A servo motor sits in a sheet-metal box. Its plugs are reached by hand through a window in the box's floor, and the window needs a cover.

- Window: 110 × 88 mm with R10 corners.
- From the window's centre, the floor has M4 nuts at ±55 mm along the 110 mm side and ±53 mm along the other.
- The floor is flat for 69 mm from that centre along the 110 mm side, and for 65 mm along the other.
- The cover goes on from below and carries only its own weight.
- The box is aired elsewhere, so no seal is needed. Scale and dust must not fall or blow straight in.
- It is removed only when the motor is changed.
- Make 60 a year.

Nothing loads this cover, so it is a flat plate of 2 mm DC01, laser-cut and with no bends. Two millimetres keep it flat between screws 106 and 110 mm apart.

It measures 134 × 124 mm. Along the window's long side it laps the floor by 12 mm at each end, and across it by 18 mm. The larger lap is where the nuts are: the screws then sit 9 mm outside the window and 9 mm inside the cover's edge. Both sizes stay within the flat of the floor, with 2 to 3 mm to spare.

The four holes are 4.5 mm for M4, which takes up the scatter of the nuts. Corners are R6, so that they do not catch a sleeve under the box. A plain lap on the floor is tight enough against scale.

CAD program (build123d, mm):

```python
"""Box lid."""

from typing import NamedTuple
from build123d import *

SWING_POSE = 7
SHEET = 2
DECK_Z = 625
DISC_TOP = 103
ARM_Y, MODULE_Z = 237, 205
BOX_BOTTOM = -44
BOX_WINDOW, BOX_WINDOW_X, BOX_LID_LAP = (110, 88), 724, (12, 18)
CLEARANCE = {3: 3.4, 4: 4.5, 5: 5.5, 6: 6.6, 8: 9, 10: 11, 12: 13.5}
BUTTON = "ISO7380"
UP = (0, 0, 1)
DOWN = (0, 0, -1)
REARWARD = (1, 0, 0)
FAR = (0, 1, 0)
BOTH = (-1, 1)


def facing(frame, point, out, along=None):
    """A place in a frame whose z axis points out."""
    return frame * Plane(origin=point, z_dir=out, x_dir=along or (FAR if out[0] else REARWARD)).location


def within(at, places):
    return [at.inverse() * place for place in places]


def corners_of(w, h, z, centre=(0, 0)):
    return [(centre[0] + i * w / 2, centre[1] + j * h / 2, z) for i in BOTH for j in BOTH]


COLUMN = Rot(0, 0, SWING_POSE) * Pos(0, 0, DECK_Z + DISC_TOP)
MODULE = COLUMN * Pos(0, ARM_Y, MODULE_Z)
BOX_LID_AT = MODULE * Pos(BOX_WINDOW_X, 0, BOX_BOTTOM)


class Screws(NamedTuple):
    """Like screws that do one job. A seat is where a head bears, with z out of the work."""

    name: str
    body: str
    standard: str
    d: int
    length: int
    seats: list

    def first(self, count):
        return self._replace(seats=self.seats[:count])


FASTENERS = []


def screws(name, body, standard, d, length, frames, points, out=UP):
    frames = frames if isinstance(frames, list) else [frames]
    outs = out if isinstance(out, list) else [out] * len(points)
    FASTENERS.append(Screws(name, body, standard, d, length, [facing(frame, p, o) for frame in frames for p, o in zip(points, outs)]))
    return FASTENERS[-1]


BOX_LID_SCREWS = screws("Box lid screw", "carriage", BUTTON, 4, 8, BOX_LID_AT, corners_of(BOX_WINDOW[0], BOX_WINDOW[1] + BOX_LID_LAP[1], -SHEET), DOWN)
CUT = Mode.SUBTRACT
ON_BASE = (Align.CENTER, Align.CENTER, Align.MIN)


def barrel(d, z0, z1, *places, mode=Mode.ADD):
    """A cylinder from z0 to z1 along the z axis of each place."""
    with Locations(*[(p if isinstance(p, Location) else Pos(*p)) * Pos(0, 0, min(z0, z1)) for p in places or [(0, 0)]]):
        Cylinder(d / 2, abs(z1 - z0), align=ON_BASE, mode=mode)


def clear(at, *sets):
    """Clearance holes under the heads."""
    for s in sets:
        barrel(CLEARANCE[s.d], -s.length, 0, *within(at, s.seats), mode=CUT)


with BuildPart() as lid:
    with BuildSketch():
        RectangleRounded(*[size + 2 * lap for size, lap in zip(BOX_WINDOW, BOX_LID_LAP)], 6)
    extrude(amount=-SHEET)
    clear(BOX_LID_AT, BOX_LID_SCREWS)

result = lid.part
```
